Beam beside the central opening of a load deck.

- Datum: middle of the beam, on its axis; x along it.
- Ends: between two mild steel cross beams, 250 deep, whose faces are 1360 apart.
- Top: a 12 mm deck plate lies on it, 60 above the axis.
- Side: two joists, 120 square, butt against it at x = -430 and 430. The opening's edge is 60 from the axis.
- Two feet of a machine stand above it, at x = -428 and 484. With the load off centre, one bears 55 kN and the other 40 kN.
- Slow indoor transport, about ten lifts a day.
- 40 needed a year.

Worst is the 55 kN foot at x = -428, 252 from the end. The reaction there is 51 kN, so bending is 51 x 0.252 = 12.8 kNm, taking the ends as hinged.

A square tube of 120 x 120 x 8 has a section modulus of about 113 cm³, which gives 113 MPa. S235 leaves a factor of two, before the deck plate above is counted. An open channel of like depth would twist under a foot that stands off its web; the closed tube resists that.

Its 120 mm height also matches the joists, so they meet it face to face and need no notching. The tube is sawn square to 1360, and its ends are chamfered 0.3. It has no holes.

The part in CadQuery (millimetres):

```python
"""Inner beam."""

import cadquery as cq

LENGTH = 3000
HALF = 360
TOWER_X = LENGTH / 2 - HALF
GAP_X = TOWER_X - HALF
EDGE_BREAK = 0.3  # on the cut edges that a hand meets; it is drawn on the plates and sawn bars that fit neither tumbler nor mill, which are dressed to it by hand
CROSS_W = 100
CROSS_IN = GAP_X - CROSS_W
INNER = 120
INNER_WALL = 8


def break_ends(bar):
    """Chamfers the sawn ends, inside and out."""
    return bar.faces("<X or >X").edges().chamfer(EDGE_BREAK)


def tube(length, w, h, wall):
    """A hollow beam along X, EN 10219."""
    bore = (
        cq.Workplane("XY")
        .box(length, w - 2 * wall, h - 2 * wall)
        .edges("|X")
        .fillet(wall)
    )
    return cq.Workplane("XY").box(length, w, h).edges("|X").fillet(2 * wall).cut(bore)


beam = break_ends(tube(2 * CROSS_IN, INNER, INNER, INNER_WALL))

result = beam
```
